- Job: carry the front ends of a transplanter's two side bumpers, and the two stops on which its lift comes to rest.
- Datum: the piece's own axis, across the machine, measured from the middle.
- It passes through two 5 mm frame plates, whose outer faces are at 135 mm on either side. They are bored to suit.
- At 205 mm on either side it carries a stop lug. Each takes 4 kN forward, 36 mm above the axis.
- At each end it meets the inner face of a 45 mm square socket. The sockets' centre lines cross the datum axis at 480 mm and splay outward to the rear by 12.5°.
- A gatepost may catch either socket from ahead, at its outer face, with 1,000 N.
- A gearbox lug comes within 32 mm of the axis.
- Mud and washing; 200 a year.

A round tube suits bored plates and lugs that can be turned to their angle before welding. I use S235 tube, 38 x 2 mm, with a section modulus of 1,934 mm³.

- **Stop load:** 4 kN x 70 mm of overhang = 280 N m, or 145 MPa. The 36 mm offset adds 37 MPa of shear, which makes 159 MPa together.
- **Corner knock:** 1,000 N x 368 mm = 368 N m, or 190 MPa. It pushes against the stop load, so the two do not add up.

Both stay below the 235 MPa yield, and the tube's 19 mm radius clears the gearbox.

The ends are sawn at 12.5°, so they lie flat on the splayed sockets and the weld gap is even. On the axis each end is at 480 - 22.5 / cos 12.5° = 457 mm from the middle. The rear side of the tube is the longer one. There are no holes: everything is welded on.

CAD program (FreeCAD, mm):

```python
"""Bumper cross tube."""

import math
import FreeCAD as App
import Part
from FreeCAD import Vector

BUMPER_D = 38
BUMPER_Y = 480
BUMPER_YAW = 12.5
SOCKET = 45


def rod(d, z0, z1, bore=0):
    solid = Part.makeCylinder(d / 2, z1 - z0, Vector(0, 0, z0))
    if bore:
        solid = solid.cut(Part.makeCylinder(bore / 2, z1 - z0 + 2, Vector(0, 0, z0 - 1)))
    return solid


half, slant = BUMPER_Y - SOCKET / 2 / math.cos(math.radians(BUMPER_YAW)), 30 * math.tan(math.radians(BUMPER_YAW))
tube = rod(BUMPER_D, -half - 20, half + 20, BUMPER_D - 4)
points = [(-30, -half - slant), (30, -half + slant), (30, half - slant), (-30, half + slant)]
corners = [Vector(x, -30, z) for x, z in points]
envelope = Part.Face(Part.makePolygon(corners + corners[:1])).extrude(Vector(0, 60, 0))

result = tube.common(envelope)
Part.show(result)
```
